A survey drone's belly door is held shut by the arm of a 9 g servo, and this part fixes that servo to the front of a 5 mm foam bulkhead, reached from below through the open door. Take the servo's upright shaft as datum: the bulkhead's face is 9 mm aft, the shaft points down, the case is 23 x 12 x 20 mm with its middle 5.5 mm to one side of the shaft, and its lugs are 32 mm long and 2 mm thick, with holes 28 mm apart for 2.2 mm tapping screws driven from below. Its 2 mm lead leaves the front of the case 3 mm below the top, 5 mm to that same side of the shaft. The arm reaches 24 mm aft and carries up to 14 N downward at 3 g and 0.2 N m, its height must not depend on the fitter, the bay is dry at 0 to 40 °C, and 2,000 are needed a year.

The door's load hangs aft of the bulkhead and tries to peel the part off, so it becomes an angle: a 1.5 mm shelf for the servo and an upright flange, 49 mm wide and 15.5 mm high in all, glued to the foam. The peeling moment is 14 N x 15 mm = 210 N mm, which gives only about 0.1 MPa at the edge of the glue. The part's outline drops into a moulded seat, so the seat sets the height.

It is injection moulded in ASA, drawn vertically. The shelf has a 23.4 x 12.4 mm opening for the case, and the lugs bear on its underside. Two bosses, 4.5 mm across and 4.5 mm high, give the screws 6 mm of material with a 1.8 mm pilot. A 1.2 mm rib ties each boss toward the flange, where the shelf would otherwise bend.

The servo goes in back first, after its plug, and its 2 mm lead must pass the shelf beside the case, where the opening alone leaves at most 0.4 mm of room. So the 2.8 mm strip in front of the opening has a gap 4 mm wide right through it, in line with the lead, which leaves 1 mm on each side. The door's load runs aft from the bosses to the flange and doesn't need the strip, and the servo's lugs, once screwed on, tie the shelf's two arms together.

The part in CadQuery (millimetres):

```python
"""Release bracket. Glued into its seat in the foam bulkhead, which sets its height; the servo is screwed to it through the open door.
Drawn in its place in the aircraft, y aft and z up: the servo's shaft stands at x = 0, y = RELEASE_Y, and the shelf's underside lies at SHELF_Z."""

import cadquery as cq

SHELF_Z = 65
RELEASE_Y = 662
BRACKET_HALF = 24.5
BRACKET_H = 15.5
CHUTE_WALL = 671
THIN = 1.5
MICRO, MICRO_SHAFT, MICRO_LUGS = (23, 12, 20), 5.5, (32, 28, 4)  # 9 g servo
LEAD_X, LEAD_GAP = -5, 4  # the servo's lead, and the width of its way through the shelf's front strip
PILOT_HOLE = 1.7


def level(z):
    return cq.Workplane("XY", origin=(0, 0, z))


def rect(u0, u1, v0, v1, r):
    return (
        cq.Sketch()
        .push([((u0 + u1) / 2, (v0 + v1) / 2)])
        .rect(u1 - u0, v1 - v0)
        .reset()
        .vertices()
        .fillet(r)
        .reset()
    )


RELEASE_LUGS = [(s * MICRO_LUGS[1] / 2 - MICRO_SHAFT, RELEASE_Y) for s in (-1, 1)]

shelf = level(SHELF_Z).placeSketch(rect(-BRACKET_HALF, BRACKET_HALF, RELEASE_Y - 9, CHUTE_WALL, 0.5)).extrude(THIN)
wall = (
    level(SHELF_Z + THIN)
    .placeSketch(rect(-BRACKET_HALF, BRACKET_HALF, CHUTE_WALL - THIN, CHUTE_WALL, 0.5))
    .extrude(BRACKET_H - THIN, taper=0.6)
)
lugs = level(SHELF_Z + THIN).pushPoints(RELEASE_LUGS).circle(4.5 / 2).extrude(4.5, taper=0.6)
ribs = (
    level(SHELF_Z + THIN)
    .pushPoints([(u, y + 4.5) for u, y in RELEASE_LUGS])
    .rect(1.2, 7)
    .extrude(4, taper=0.6)
)
servo = level(SHELF_Z).pushPoints([(-MICRO_SHAFT, RELEASE_Y)]).rect(MICRO[0] + 0.4, MICRO[1] + 0.4).extrude(THIN)
lead = level(SHELF_Z).pushPoints([(LEAD_X, RELEASE_Y - 5)]).rect(LEAD_GAP, 10).extrude(THIN)  # the lead passes here as the servo goes in
pilots = level(SHELF_Z).pushPoints(RELEASE_LUGS).circle((PILOT_HOLE + 0.1) / 2).extrude(7, taper=0.6)

result = shelf.union(wall).union(lugs).union(ribs).cut(servo).cut(lead).cut(pilots)
```
